This member closes the top of a pallet truck's welded body and carries its bolted-on mast. Coordinates: x forward and y sideways from the truck's datum, z from the floor.

- **Below it, at z 654.4:** two ribs, |y| 58.1 to 70.8, which step up at x = 150; and two bulkheads, x 200 to 212.7, outward from the ribs.
- **On it, at z 670.3:** the mast's base plate, 12.7 mm thick, with 11 mm holes at x 166 and 197, y ±165. The mast must return to the same place after service.
- **Through it:** cable couplings of 26 mm at x 166, y ±89, fitted from below.
- **Near it:** the lift plunger, 40 mm thick, rises at x = 125, y = 0 to z 642. Fingers need 25 mm there.
- **Beside it:** covers at |y| 234.

A person leaning on the lowered tiller puts 1,000 N at x = 885. We need 300.

The leaning person decides the fixing. About the beam's front edge the load makes 672 Nm, so each rear M10 screw pulls with about 6.5 kN. The beam is laser-cut from 15.88 mm S235, which fills the height between ribs and base plate. It gives the screws more than 12 mm of thread.

It spans 452 mm, inside both covers, and rests on ribs and bulkheads, where it is welded. Two 7.97 mm holes at x 181, y ±205 hold pressed 8 mm dowels, which bring the mast back to its place. Threads and dowel holes are made after welding, so that its distortion doesn't move them.

Between the ribs the beam narrows to a neck, from x 168 to 192. That keeps it 26 mm from the raised plunger; straight on from x = 150, it would leave only 13. Notches 34 mm wide, open to the rear, let the cable couplings through.

CAD program (FreeCAD, mm):

```python
"""Top beam. x and y count from the truck's datum; its top is z = 0, which lies 670.3 above the floor."""

import FreeCAD as App
import Part
from FreeCAD import Vector

T13 = 12.7
T16 = 15.88
TIGHT = 0.03
LEAD = 0.5  # chamfer at the mouths of reamed holes and seats
SIDES = (-1, 1)  # right, left
SHIM, SIDE_PLAY, BUSH_FLANGE = 3, 0.6, 1.5
LINK_Y = 40.3
RIB_Y = LINK_Y + T13 + BUSH_FLANGE + SIDE_PLAY + SHIM  # from the middle to the ribs' inner faces
DECK_REAR = 150
BULK_X = 200
BULK_FRONT = BULK_X + T13
BEAM_REAR = 168
TOP_SCREWS, TOP_DOWELS, TOP_DOWEL = [(x, s * 165) for s in SIDES for x in (166, 197)], [(181, s * 205) for s in SIDES], 8
MAST_WAY = (166, 632)
MAST_Y = 89


def twin(half):
    """The corners of one half, followed by their mirror image about the x axis."""
    return half + [(x, -y) for x, y in reversed(half)]


def holes(spots, d):
    """Round holes through the beam."""
    return [Part.makeCylinder(d / 2, T16 + 2, Vector(x, y, -T16 - 1)) for x, y in spots]


def countersink(places, d):
    """A lead-in at each place, for a hole down its z."""
    return [Part.makeCone(d / 2 - LEAD, d / 2 + LEAD, 2 * LEAD, Vector(x, y, -2 * LEAD)) for x, y in places]


notch = [(DECK_REAR, MAST_Y - 17), (MAST_WAY[0] + 18, MAST_Y - 17), (MAST_WAY[0] + 18, MAST_Y + 17), (DECK_REAR, MAST_Y + 17)]  # for the mast's plug
corners = twin([(BEAM_REAR, RIB_Y), (DECK_REAR, RIB_Y), *notch, (DECK_REAR, 226), (BULK_FRONT, 226), (BULK_FRONT, RIB_Y), (BEAM_REAR + 24, RIB_Y)])
points = [Vector(x, y, 0) for x, y in corners]
beam = Part.Face(Part.makePolygon(points + points[:1])).extrude(Vector(0, 0, -T16))

# round the upright edges of the notches and the waist
inner = [
    e for e in beam.Edges
    if abs(e.CenterOfMass.z + T16 / 2) < 0.01 and DECK_REAR + 1 < e.CenterOfMass.x < BULK_FRONT - 1
]
beam = beam.makeFillet(8, inner)

for tool in holes(TOP_SCREWS, 10) + holes(TOP_DOWELS, TOP_DOWEL - TIGHT) + countersink(TOP_DOWELS, TOP_DOWEL - TIGHT):
    beam = beam.cut(tool)

result = beam
Part.show(result)
```
